Two of these carry the hinge on which a small air cylinder swings out from the palm of a force-feedback glove.

- Datum: the middle of the hinge axle, which is hardened steel, 1.97 mm in diameter and 8.5 mm long, with 0.2 mm chamfers.
- A 4.5 mm wide hub is fixed on the axle's middle.
- The cylinder's two legs stand on either side, with inner faces 5.8 mm apart and a 3.195 mm bore in each. Outside, the legs follow a 9 mm round, which nothing may overhang.
- The part goes in from between the legs.
- Worst load: 20 N sideways on the cylinder, 64 mm from the axle, taken by the pair.
- It swings slowly through 140°. Drag must be barely felt, and end play about 0.1 mm.
- 200 a year.

A sideways knock of 20 N × 64 mm gives 1280 N mm, and the pair has only a few millimetres of spacing to resist it. That load suits a plain bearing: phosphor bronze, turned and reamed, with a drop of oil.

The bush is 1.9 mm long and runs from 2.3 to 4.2 mm off centre, where its end just stays within the 9 mm round. Between chamfers 1.65 mm bears on the axle, at centres 6.45 mm apart. So each bush takes 198 N, or 61 MPa, where about 80 is allowed.

A 4.2 mm flange, 0.6 mm thick, stops against the leg's inner face and is also the thrust face for the hub. Two flanges and the hub add up to 5.7 mm in the 5.8 mm gap, which gives the end play.

The bore is 2 mm, for 0.03 mm of running play. The outside, 3.175 mm, slips into its seat with retaining compound, because a press fit would close the bore.

CAD program (build123d, mm):

```python
"""Flexion bush. It stands on its flange: z = 0 is the thrust face, 2.3 mm from the axle's middle, and z points outward along the axle."""

from types import SimpleNamespace as Sizes
from build123d import *

BEARING = Sizes(bore=1.016, d=3.175, w=1.19, race=2.1, ball=0.5, flange=4.34, flange_t=0.33)
LEAD_IN = 0.2
FLEXION_BUSH = Sizes(bore=2, d=BEARING.d, w=1.9, mouth=0.1, flange=4.2, flange_t=0.6)  # one reamer serves its seat and the fingertip bearing's
b = FLEXION_BUSH

with BuildPart() as bush:
    Cylinder(b.d / 2, b.w, align=(Align.CENTER, Align.CENTER, Align.MIN))
    chamfer(bush.edges().filter_by(GeomType.CIRCLE), LEAD_IN)
    if b.flange:
        Cylinder(b.flange / 2, b.flange_t, align=(Align.CENTER, Align.CENTER, Align.MIN))
    Hole(b.bore / 2)
    chamfer(bush.edges().filter_by(GeomType.CIRCLE).group_by(SortBy.RADIUS)[0], b.mouth)

result = bush.part
```
